The fastest compound gear in a servo needs its pinion. It spins freely at up to 4,820 rpm on a fixed, hardened pin of 2.0 mm, and passes on 0.12 N m when the servo stalls. Z starts at the gear's lower end.

Neighbours:
- a fixed bush below, its face at Z -0.05;
- another gear above on the same pin, its face at Z 2.6;
- the wheel that drives it, 0.9 mm thick with a 4.2 mm bore, held fast at Z 0 to 0.9;
- the wheel it drives, 47 teeth, module 0.3, profile shift -0.5, axis 9.0 mm away, Z 1.2 to 2.4.

The pin is pushed in from above at assembly. Running is in grease. The maker can't grind bores below 3 mm. Yearly need: 2,000.

With 47 teeth opposite and 9.0 mm between axes, module 0.3 leaves 13 teeth. A shift of +0.5 matches the wheel and moves the roots outward to 3.45 mm. That matters here, because the pin takes the middle: 0.71 mm of rim is left under the teeth.

The pinion is 16MnCr5, turned from bar, hobbed and case-hardened. Its bore can't be ground, so it is reamed to 2.03 mm before hardening. The 0.03 mm over the pin allows for what the heat moves.

The lower 0.9 mm is turned down to 4.22 mm and pressed 0.02 mm tight into the wheel, which seats against the shoulder. The teeth are hobbed through the whole length, stub included, as there is no space for the hob to run out. Above the wheel 1.65 mm of full teeth covers the 1.2 mm mesh. The length of 2.55 mm gives 0.05 mm of float at both ends, and a chamfer at the top leads the pin in.

The model, in build123d:

```python
"""First pinion."""

import math
from build123d import *

SMALL_LEAD_IN = 0.2
STAGES = [(0.3, 9, 47, 0.45), (0.3, 13, 47, 0.5), (0.4, 9, 36, 0.45), (0.5, 12, 32, 0.3)]
MOTOR_PINION, PINION_1, PINION_2, PINION_3 = [(m, z, x) for m, z, _, x in STAGES]
PRESSURE_ANGLE, BACKLASH = 20, 0.012  # off each gear's teeth; with the play of the axles the output has about 0.6 degrees
TOPPING = 0.08  # off the diameter of the 9-tooth pinions, so that their tips keep a land
PINION_1_BORE = 2.03
SMALL_CHAMFER = 0.1
WHEEL_1_T, WHEEL_1_BORE, PRESS_1, PINION_1_L = 0.9, 4.2, 0.02, 2.55


def level(z):
    return Plane.XY.offset(z)


def raise_sketch(sketch, z0, z1, mode=Mode.ADD):
    """Adds or cuts a sketch between two heights of the part that is being built."""
    extrude(level(z0) * sketch, amount=z1 - z0, dir=(0, 0, 1), mode=mode)


def cut(sketch, z0, z1):
    raise_sketch(sketch, z0, z1, Mode.SUBTRACT)


def section(points):
    """A half section in the XZ plane, from (diameter, z) corners."""
    with BuildSketch(Plane.XZ) as sketch:
        with BuildLine():
            Polyline([(d / 2, z) for d, z in points], close=True)
        make_face()
    return sketch.sketch


def tip_d(gear):
    module, teeth, shift = gear
    return module * (teeth + 2 + 2 * shift) - (TOPPING if teeth < 10 else 0)


def tooth_gaps(gear):
    """The gaps of an involute gear that has a tooth on +X."""
    module, teeth, shift = gear
    alpha = math.radians(PRESSURE_ANGLE)
    pitch_r = module * teeth / 2
    base_r, root_r, out_r = pitch_r * math.cos(alpha), pitch_r + module * (shift - 1.25), tip_d(gear) / 2 + module / 20
    tooth = module * (math.pi / 2 + 2 * shift * math.tan(alpha)) - BACKLASH

    def flank(r, side):
        roll = math.acos(min(base_r / r, 1))
        half_gap = math.pi / teeth - tooth / (2 * pitch_r) - (math.tan(alpha) - alpha) + (math.tan(roll) - roll)
        return r * math.cos(half_gap), side * r * math.sin(half_gap)

    foot_r = root_r + 0.2 * module
    radii = [foot_r + (out_r - foot_r) * k / 5 for k in range(6)]
    with BuildSketch() as gap:
        with BuildLine():
            for side in (-1, 1):
                Spline([flank(r, side) for r in radii])
            ThreePointArc(flank(foot_r, -1), (root_r, 0), flank(foot_r, 1))
            ThreePointArc(flank(out_r, -1), (out_r + module / 20, 0), flank(out_r, 1))
        make_face()
    with BuildSketch() as gaps:
        with PolarLocations(0, teeth, start_angle=180 / teeth):
            add(gap.sketch)
    return gaps.sketch


def pinion_section(gear, length, bore, stub, wheel_t):
    """Blank of a pinion: its end is turned down to a stub that goes into the wheel, up to the shoulder. The pin enters at the other end."""
    c, lead = SMALL_CHAMFER, SMALL_LEAD_IN
    return [(bore, 0), (stub - 2 * c, 0), (stub, c), (stub, wheel_t), (tip_d(gear), wheel_t), (tip_d(gear), length), (bore + 2 * lead, length), (bore, length - lead)]


gear = PINION_1
blank = pinion_section(PINION_1, PINION_1_L, PINION_1_BORE, WHEEL_1_BORE + PRESS_1, WHEEL_1_T)
face = PINION_1_L

with BuildPart() as part:
    revolve(section(blank), Axis.Z)
    cut(tooth_gaps(gear), 0, face)

result = part.part
```
